The wing of a 35 kg unmanned aeroplane comes off for transport. It is held by four M6 bolts, each passing down through a plywood beam in the wing into a metal rail in the pod. Each bolt needs a post that stays in the wing. Heights are from the rail's top face.

- The beam is 18 mm thick, with its lower seat at 25 mm and its upper seat at 49 mm. A separate collar fills the space below it.
- The bolt's cap head is 10 mm across, and its clamp is about 5 kN.
- A landing on one wheel loads a rear joint with up to 2.7 kN, up or down.
- The wood must not creep loose under the bolt.
- 160 a year.

Clamping the plywood directly would let the bolt slacken as the wood creeps. The post therefore runs right down to the rail: a 49 mm shank under a 2.5 mm flange. The flange holds the beam on its collar, and the foot takes the rest of the clamp.

The shank is 10 mm with a 6.6 mm hole. Its weakest place is the chamfered foot, with 29 mm² left: 5,000 / 29 = 170 MPa, which 6061-T6 carries. The 18 mm flange bears on 174 mm² of wood, so 2.7 kN presses it with 16 MPa. It also gives the 10 mm bolt head a full seat.

Everything is round and on one axis, so it is turned and drilled from bar. It is bonded into the beam, and abraded so that the epoxy holds.

The model, in FreeCAD:

```python
"""Wing post."""

import FreeCAD as App
import Part
from FreeCAD import Vector

CLEAR = {3: 3.4, 4: 4.5, 5: 5.5, 6: 6.6, 8: 8.4}
RAIL_TOP = -30
POST_D = 10
POST_FLANGE = (18, 2.5)
BEAM_SEATS = (-5, 19)
POST_TOP = BEAM_SEATS[1] + POST_FLANGE[1]


def turned(profile):
    """A solid of revolution about z from corners (radius, z)."""
    points = [Vector(r, 0, z) for r, z in profile]
    face = Part.Face(Part.makePolygon(points + points[:1]))
    return face.revolve(Vector(0, 0, 0), Vector(0, 0, 1), 360)


def post_profile():
    top, r, flange = POST_TOP - RAIL_TOP, POST_D / 2, POST_FLANGE[0] / 2
    return [(r - 0.5, 0), (r, 0.5), (r, top - POST_FLANGE[1]), (flange, top - POST_FLANGE[1]), (flange, top - 0.3), (flange - 0.3, top)]


post = turned([(0, 0), *post_profile(), (0, POST_TOP - RAIL_TOP)])
hole = Part.makeCylinder(CLEAR[6] / 2, POST_TOP - RAIL_TOP + 2, Vector(0, 0, -1))

result = post.cut(hole)
Part.show(result)
```
